A welding torch hangs from a robot's flange by way of a shock sensor. The sensor is live with welding current; the robot must not be. Levels are in mm along the tool axis, from the wrist's bending axis.

- Flange face at −200: spigot 64, six M4 threads on a 53 circle from 0°, and a 4 mm dowel at 90° on radius 26.5, standing 4 proud.
- A plastic liner in the flange has a 44.8 lip, which this part must keep in.
- The wrist housing, which does not turn, begins at −197.
- The sensor has a 38 spigot from −206 to −226 and a 46 shoulder at −226. Two M4 threads enter its spigot from the sides, at 90° and 270°, level −217.
- It carries about 4 kg in any direction, near the hot torch.
- 1,500 a year.

The part has to insulate, stay stiff and bear warmth, so I choose phenolic laminate, turned from rod and then milled.

It is a ring of 74 mm with a 38 mm bore. The bore guides the sensor's spigot over 20 mm, so the two cross screws only hold it in and keep it from turning. It is also narrower than the liner's lip and keeps that in place. A recess of 64 mm, 2 mm deep, centres the mount on the flange and stops 1 mm short of the housing.

The six flange screws sit in deep counterbores. Their heads end 9 mm behind the sensor's live shoulder, with 2.5 mm of laminate beside its spigot. The live cross screws are sunk 1 mm below the outside.

The dowel stands in a radial slot, 4.02 by 5 mm. It sets the angle and leaves the centring to the spigot.

The part in CadQuery (millimetres):

```python
"""Torch mount."""

import cadquery as cq

FLANGE_DROP = 200
SLIP = 0.02
DOWEL_FLOAT = 0.5  # each way: the flange's dowel stands in a radial slot, so the spigot alone centres and the dowel only sets the angle
CLEARANCE = {3: 3.4, 4: 4.5, 5: 5.5, 6: 6.6, 8: 9, 10: 11}
COUNTERBORE = {3: 6, 4: 10, 5: 10}
FLANGE_SEAL = (64, 74, 6)
MOUNT_FACE = -226
MOUNT_TOP = 2 - FLANGE_DROP
EDGE = 0.5
TOOL_CIRCLE = 53
TOOL_SINK = 13
TOOL_DOWEL_D, TOOL_DOWEL_LENGTH = 4, 8
TOOL_SLOT_HEADING = 90
SENSOR_SPIGOT = 38
SENSOR_LEVEL, SENSOR_Z = 18.5, -217
SENSOR_GRIP, SENSOR_SINK = 13.5, 6

# The turned body, with a chamfer on each outside corner
mount = (
    cq.Workplane("XY", origin=(0, 0, MOUNT_FACE))
    .circle(FLANGE_SEAL[1] / 2)
    .circle(SENSOR_SPIGOT / 2)
    .extrude(MOUNT_TOP - MOUNT_FACE)
    .cut(cq.Workplane("XY", origin=(0, 0, -FLANGE_DROP)).circle(FLANGE_SEAL[0] / 2).extrude(5))
)
mount = (
    mount.faces("|Z")
    .edges()
    .filter(lambda e: (round(e.radius()), round(e.Center().z)) != (FLANGE_SEAL[0] // 2, -FLANGE_DROP))
    .chamfer(EDGE)
)

# Tool screws, with their heads sunk from below
mount = (
    mount.faces("<Z")
    .workplane(origin=(0, 0, MOUNT_FACE))
    .polarArray(TOOL_CIRCLE / 2, 0, 360, 6)
    .cboreHole(CLEARANCE[4], COUNTERBORE[4], TOOL_SINK)
)

# Sensor screws, from either side
sensor_screw = (
    cq.Workplane("XZ", origin=(0, -SENSOR_LEVEL, SENSOR_Z))
    .circle(CLEARANCE[4] / 2)
    .extrude(SENSOR_GRIP)
    .faces("<Y")
    .workplane()
    .circle(COUNTERBORE[4] / 2)
    .extrude(SENSOR_SINK)
)
mount = mount.cut(sensor_screw).cut(sensor_screw.mirror("XZ"))

# Radial slot for the tool dowel
dowel_slot = (
    cq.Workplane("XY", origin=(0, TOOL_CIRCLE / 2, -FLANGE_DROP))
    .slot2D(2 * DOWEL_FLOAT + TOOL_DOWEL_D + SLIP, TOOL_DOWEL_D + SLIP, TOOL_SLOT_HEADING)
    .extrude(-(TOOL_DOWEL_LENGTH / 2 + 1))
)
result = mount.cut(dowel_slot)
```
